Design the block that joins a lift's two guide blocks to its overhanging arm. Datums: guide block tops (z), arm face (y), middle (x).
- Guide blocks: 27 wide, centred at x ±34, y 20.5; M3 threads on 20 x 15, 3.5 deep. They must end up square without forcing the rails.
- Arm: a plate 98 wide on the front face. M4 screws enter 6.8 at x ±31, z 7, and at x 0 and ±31, z 37; 3 mm dowels at x ±36, z 20.
- Arm load: 80 N towards the carriage at z 119; 222 N either way in a stall.
- A coupling enters from behind on an axis at z -4, sweeping a radius of 11.2. An 8 mm screw runs right through on that axis, and its nut, 16 across, stands 2 out of the arm's back.
- Rear face: flag screws M3 at x -29, z 13 and 21; a sensor tip enters 5 deep at x -36 to -41.
- At most 65 long, for travel.
- 1,000 yearly.

The arm pushes hardest high up, while the guide blocks need only a low deck. So the body is 50 mm long with a deck 26 mm high, and a 45 degree ramp rises to 50 mm behind the arm. That cuts the arm's free lever under a downward load from 93 to 69 mm. It is milled from 6061-T6 bar, with seats and tunnel cut in one set-up.

The tunnel is 26 mm wide and 9 mm high, which clears the coupling's sweep by 1.8 mm. On each side of it a land 2 mm deep lies next to a guide block. One block bears on its land and is set square; the other stands 0.3 mm clear of its land and can shift 0.2 mm either way in its 3.4 mm screw holes, so the rails are not forced.

Counterbores leave 13 mm under the M3 heads, so 16 mm screws enter the blocks by 3 mm. The upper arm holes end about 1 mm under the ramp. A notch 11 x 5.5 mm clears the sensor.

The model, in CadQuery:

```python
"""Carriage."""

import math
import cadquery as cq

EDGE = 0.5  # radius of the rear corners, and chamfer on the lands' lower edges
BREAK = 0.3  # chamfer on small holes and minor edges
PITCH = {1.6: 0.35, 3: 0.5, 4: 0.7}
CLEARANCE = {3: 3.4, 4: 4.5}
DRILL_POINT = 140
DOWEL_TIGHT = 2.98
DOWEL_DRILLED = 2.9
DOWEL_SEAT = 6  # reamed depth of the dowel holes
REAM_RUNOUT = 0.6  # drilled beyond the reamer
BASE_W = 80
RAIL_W = 12
RAIL_X = (BASE_W - RAIL_W) / 2
BLOCK_W = 27
BLOCK_HOLES_X = 20
BLOCK_HOLES_Y = 15
ARM_W = 98
ARM_SCREW_X, ARM_SCREW_Z = 31, (7, 37)
ARM_DOWEL_X, ARM_DOWEL_Z = 36, 20
CARRIAGE_L, DECK_H, RAMP = 50, 26, 24  # the ramp rises at 45 degrees
CREST = 0.5  # flat left on top of the ramp
SKIRT = 1  # chamfer along the lower outer edges
BLOCK_Y = 20.5
LAND_H, LAND_FLOAT = 2, 0.3  # land between the blocks: one bears on it, the other floats
TUNNEL_W, TUNNEL_H = 26, 9  # passes nut and coupling
FLAG_X, FLAG_W, FLAG_DEPTH, FLAG_R = -38.5, 11, 5.5, 4  # notch in the rear face, which clears the sensor's tip
FLAG_SCREW_X, FLAG_SCREW_Z, FLAG_THREAD = -29, (13, 21), 7.5  # two M3 in the rear face for the flag
BLOCK_SINK_D = 6
BLOCK_GRIP = 13
ARM_THREAD = 9  # the arm's screws enter 6.8, in 7.3 of full thread; the upper drillings end 1 under the ramp
SIDES = (-1, 1)
ARM_SCREWS = [(s * ARM_SCREW_X, ARM_SCREW_Z[0]) for s in SIDES] + [(s * ARM_SCREW_X, ARM_SCREW_Z[1]) for s in (1, 0, -1)]
ARM_DOWELS = [(s * ARM_DOWEL_X, ARM_DOWEL_Z) for s in SIDES]
FLAG_SCREWS = [(z, FLAG_SCREW_X) for z in FLAG_SCREW_Z]  # (z, x)
BLOCK_HOLES = [(s * BLOCK_HOLES_X / 2, t * BLOCK_HOLES_Y / 2) for s in SIDES for t in SIDES]
BLOCK_SCREWS = [(s * RAIL_X + x, BLOCK_Y + y) for s in SIDES for x, y in BLOCK_HOLES]
LAND_X = (BLOCK_W / 2 - RAIL_X, RAIL_X - BLOCK_W / 2 - LAND_FLOAT)
FACING = cq.Workplane("XZ")  # turns a hole's mouth towards the arm
BACKING = cq.Workplane("ZX", origin=(0, CARRIAGE_L, 0))  # turns a hole's mouth towards the rear


def turned(*profile):
    """A solid of revolution about z, from (radius, z) points."""
    return cq.Workplane("XZ").polyline(profile).close().revolve(360, (0, 0), (0, 1)).val()


def drilled_depth(size, depth):
    """Depth of the tap drill's full diameter, under a blind thread."""
    return depth + 2 * PITCH[size]


def tapped_hole(size, depth):
    """A blind tapped hole down from z = 0, with its chamfer and the tap drill's point."""
    core, bottom = (size - PITCH[size]) / 2, drilled_depth(size, depth)
    point = core / math.tan(math.radians(DRILL_POINT / 2))
    return turned((0, 0), (size / 2 + BREAK, 0), (size / 2, -BREAK), (size / 2, -depth), (core, -depth), (core, -bottom), (0, -bottom - point))


def dowel_hole(d, depth):
    """A blind hole down from z = 0, reamed in a flat-bottomed drilling."""
    r, drilled, bottom = d / 2, DOWEL_DRILLED / 2, depth + REAM_RUNOUT
    return turned((0, 0), (r + BREAK, 0), (r, -BREAK), (r, -depth), (drilled, -depth), (drilled, -bottom), (0, -bottom))


outline = (
    cq.Workplane()
    .box(ARM_W, CARRIAGE_L, DECK_H + RAMP, centered=(True, False, False))
    .edges("|Z and >Y")
    .fillet(EDGE)
)
land = cq.Workplane(origin=(LAND_X[0], 0, -LAND_H)).box(LAND_X[1] - LAND_X[0], CARRIAGE_L, LAND_H, centered=False)
tunnel = cq.Workplane(origin=(-TUNNEL_W / 2, 0, -LAND_H)).box(TUNNEL_W, CARRIAGE_L, TUNNEL_H + LAND_H, centered=False)
notch = (
    cq.Workplane(origin=(FLAG_X, CARRIAGE_L, 0))
    .rect(FLAG_W, 2 * FLAG_DEPTH)
    .extrude(DECK_H)
    .edges("|Z")
    .fillet(FLAG_R)
)
# the deck's edges, except the one at the foot of the ramp
deck_edges = cq.selectors.BoxSelector(
    (-ARM_W, CREST + RAMP + 1, DECK_H - 0.1), (ARM_W, CARRIAGE_L + 1, DECK_H + 0.1)
)
arm_screw = tapped_hole(4, ARM_THREAD)
arm_dowel = dowel_hole(DOWEL_TIGHT, DOWEL_SEAT)
flag_screw = tapped_hole(3, FLAG_THREAD)

carriage = (
    cq.Workplane("YZ")
    .polyline([(0, 0), (CARRIAGE_L, 0), (CARRIAGE_L, DECK_H), (CREST + RAMP, DECK_H), (CREST, DECK_H + RAMP), (0, DECK_H + RAMP)])
    .close()
    .extrude(ARM_W / 2, both=True)
    .edges("|Y and <Z")
    .chamfer(SKIRT)
    .intersect(outline)
    .union(land)
    .edges("|Y and <Z")
    .chamfer(EDGE)
    .cut(tunnel)
    .cut(notch)
    .edges(deck_edges)
    .chamfer(BREAK)
)
carriage = (
    carriage.copyWorkplane(cq.Workplane(origin=(0, 0, DECK_H + RAMP)))
    .pushPoints(BLOCK_SCREWS)  # MGN12C pattern
    .cboreHole(CLEARANCE[3], BLOCK_SINK_D, DECK_H + RAMP - BLOCK_GRIP)
)
carriage = carriage.copyWorkplane(FACING).pushPoints(ARM_SCREWS).cutEach(lambda loc: arm_screw.moved(loc), True)
carriage = carriage.copyWorkplane(FACING).pushPoints(ARM_DOWELS).cutEach(lambda loc: arm_dowel.moved(loc), True)
carriage = carriage.copyWorkplane(BACKING).pushPoints(FLAG_SCREWS).cutEach(lambda loc: flag_screw.moved(loc), True)

result = carriage
```
